A lifting machine's ballast box has a square column rising through its middle. Its lid comes in two halves, so that the box can be opened with the column in place.

From the column's axis, in mm:
- The column is 150 square, with corners of 12 radius.
- The box's outer faces are at x = 540 and y = ±490; at the back, a sill's face stands at x = −485.
- Ledges under each half have M8 threads at y = 470, x = −440, −120, 200 and 520, and at y = 60, x = −470 and 520.
- The ledges are welded in, and may be 1 mm out.
- The lid keeps out dust and carries hand tools, 10 kg at most. It isn't a step.
- One part must serve both sides.

Two people at most should be needed to lift it off. 240 a year.

To serve both sides, the half must work when it is turned over, so it stays a flat plate with plain holes: no folds, no countersinks. It is laser-cut from 4.76 mm S235.

It runs from 1 mm off the sill to the box's front face, 1,024 mm, and from 0.5 mm off the centre line to the side face, 489.5 mm. Two halves then leave a 1 mm joint. The notch follows the column at 2 mm, with the same 12 mm corners, which leaves room for paint and lets the half slide out sideways.

Six M8 screws hold it. Their holes are 10 mm, 1 mm over normal clearance, because the ledges can be 1 mm out.

The inner edge has no support, so the plate's own stiffness carries the tools: 10 kg in mid-span bends it by a few millimetres. At 18 kg, two people lift it off easily.

CAD program (FreeCAD, mm):

```python
"""Lid half."""

import FreeCAD as App
import Part
from FreeCAD import Vector

T5 = 4.76
COLUMN_TUBE_W, COLUMN_TUBE_WALL = 150, 6  # corners are 2 x wall outside
POST_TUBE_W = 50
CLEAR = {4: 4.5, 5: 5.5, 8: 9, 10: 11, 12: 13.5, 16: 17.5}  # clearance holes by thread
BOX_X = 540
BOX_Y = 490
POST_X = T5 - BOX_X + POST_TUBE_W / 2
POST_FACE = POST_X + POST_TUBE_W / 2
LEDGE_W = 30
LID_GAP = 0.5
LID_NOTCH = COLUMN_TUBE_W / 2 + 2
LID_SCREW_X = [-440 + 320 * k for k in range(4)]
LID_SCREW_Y = BOX_Y - T5 - LEDGE_W / 2
END_SCREW_X, END_SCREW_Y = [POST_FACE + LEDGE_W / 2, BOX_X - T5 - LEDGE_W / 2], 60
LID_SCREWS = [(x, LID_SCREW_Y) for x in LID_SCREW_X] + [(x, END_SCREW_Y) for x in END_SCREW_X]

lid = Part.makeBox(
    BOX_X - POST_FACE - 2 * LID_GAP,
    BOX_Y - LID_GAP,
    T5,
    Vector(POST_FACE + 2 * LID_GAP, LID_GAP, 0),
)

notch = Part.makeBox(2 * LID_NOTCH, 2 * LID_NOTCH, T5, Vector(-LID_NOTCH, -LID_NOTCH, 0))
upright = [e for e in notch.Edges if e.BoundBox.ZLength > T5 / 2]
notch = notch.makeFillet(2 * COLUMN_TUBE_WALL, upright)
lid = lid.cut(notch)

for x, y in LID_SCREWS:
    lid = lid.cut(Part.makeCylinder((CLEAR[8] + 1) / 2, T5 + 2, Vector(x, y, -1)))

result = lid
Part.show(result)
```
